A robot wrist's gear room is filled with grease through a round opening, which needs a cap that itself takes a standard M8 × 1 plug with a head 12 mm across and 3 mm high. Taking the wrist's machined face as datum, the opening is 32 mm across and 9 mm deep, and a 6 mm grease way leaves from its floor. The face is about 58 mm across and has two M4 threads, 22 mm either side of the centre. Grease goes in from a hand gun while a second plug, elsewhere on the gear room, is out to let air and old grease leave, so hardly any pressure builds up. Hoses can brush over the place, and spatter lands on it. We need 800 a year.

The cap must centre itself, seal on a flat face and keep the plug's head out of the way of hoses. It is turned from 6061 bar: a spigot of 31.95 mm enters the opening by 7 mm, leaving 2 mm above the floor for grease to reach its way. A flange 54 mm across and 4 mm thick lies on the face in flange sealant, which closes the joint.

The middle is recessed by 3 mm over a width of 29 mm, so the plug's head ends flush with the flange. Its thread runs through the 8 mm of metal that is left there. The two 4.5 mm screw holes have seats sunk 2 mm into the flange. The screw heads still stand 2 mm proud, since a deeper seat would leave too little flange under them. Holes and thread are made on the mill after turning.

The second plug must be out before the gun is used. Against a shut room a hand gun can reach 300 bar, which on the 32 mm opening is 24 kN, and two M4 screws of class 10.9 break at 18 kN together.

The part in CadQuery (millimetres):

```python
"""Filler cap."""

import cadquery as cq

PLAY = 0.05
LEAD_IN = 0.5  # chamfer of every seat and spigot
CLEARANCE = {3: 3.4, 4: 4.5, 5: 5.5, 6: 6.6, 8: 9, 10: 11, 12: 13.5}

FILLER_SCREWS = [(44 / 2, 0), (-44 / 2, 0)]

spigot = (
    cq.Workplane("XY")
    .circle((32 - PLAY) / 2)
    .extrude(-7)
    .faces("<Z")
    .edges()
    .chamfer(LEAD_IN)
)

result = (
    cq.Workplane("XY")
    .circle(54 / 2)
    .extrude(4)
    .edges("%CIRCLE")
    .chamfer(LEAD_IN)
    .union(spigot)
    # recess in the top
    .faces(">Z")
    .workplane(origin=(0, 0, 4))
    .circle(29 / 2)
    .cutBlind(-3)
    .faces(">Z")
    .edges(cq.selectors.RadiusNthSelector(0))
    .chamfer(LEAD_IN)
    # screw holes and the plug's thread, M8 x 1
    .faces(">Z")
    .workplane(origin=(0, 0, 4))
    .pushPoints(FILLER_SCREWS)
    .cboreHole(CLEARANCE[4], 8, 2)
    .faces(">Z")
    .workplane(origin=(0, 0, 4))
    .hole(8)
)
```
